A robot's top is closed by two 3 mm deck sheets that meet across the hull. Something must support both edges and the foam seal under them. Datum: the seam's middle, level with the side plates' top edges.

- Side plates: inner faces 140 mm to each side, 8 mm thick, with countersunk M3 holes 5 mm before and behind the seam, 5 mm down.
- Decks: M3 screws 5 mm before and behind the seam, 48 mm to each side. They reach 5 mm below the datum.
- The seal rests on the datum plane and needs a flat seat under both edges.
- Cables pass 11 mm below the datum.
- Load: 5 kg of instruments may stand on the seam.
- Either deck must come off alone.
- 20 a year.

Each deck needs its own row of screws and its own strip of seal, so the support must reach 10 mm to each side of the seam. A 20 × 10 mm flat bar in 6061, sawn and faced to 280 mm, does this without any profile milling.

Under 50 N at mid-span it bends 50 × 280³ / (48 × 69,000 × 1667) = 0.2 mm, little against the squeeze of a foam seal. Its 10 mm height leaves 1 mm above the cables.

Two M3 threads in each end, 9 mm deep, stop the bar from turning when a load stands on one deck edge. Four M3 threads in the top are 6 mm deep, for screws that enter 5 mm. The bar also ties the side plates together at the top.

CAD program (FreeCAD, mm):

```python
"""Cross bar. The origin is the bar's middle, 5 mm below the datum; y runs across the hull."""

import FreeCAD as App
import Part
from FreeCAD import Vector

PITCH = {3: 0.5, 4: 0.7, 5: 0.8, 6: 1}
HALF_W = 148
SIDE_T = 8
INNER_W = HALF_W - SIDE_T
BAR_W, BAR_H, BAR_END_THREAD, BAR_TOP_THREAD, BAR_SCREWS = 20, 10, 9, 6, (10, 96)


def corners(length, width, x=0.0, y=0.0):
    return [(x + i * length / 2, y + j * width / 2) for i in (-1, 1) for j in (-1, 1)]


def tapped(d, depth, point, way):
    """A blind thread, drilled three pitches deeper. Its screw's head looks along way."""
    thread = Part.makeCylinder(d / 2, depth, point, -way)
    drill = Part.makeCylinder((d - PITCH[d]) / 2, depth + 3 * PITCH[d], point, -way)
    return thread.fuse(drill)


bar = Part.makeBox(BAR_W, 2 * INNER_W, BAR_H, Vector(-BAR_W / 2, -INNER_W, -BAR_H / 2))
for x, y in corners(BAR_SCREWS[0], 2 * INNER_W):
    bar = bar.cut(tapped(3, BAR_END_THREAD, Vector(x, y, 0), Vector(0, y, 0)))
for x, y in corners(*BAR_SCREWS):
    bar = bar.cut(tapped(3, BAR_TOP_THREAD, Vector(x, y, BAR_H / 2), Vector(0, 0, 1)))

result = bar
Part.show(result)
```
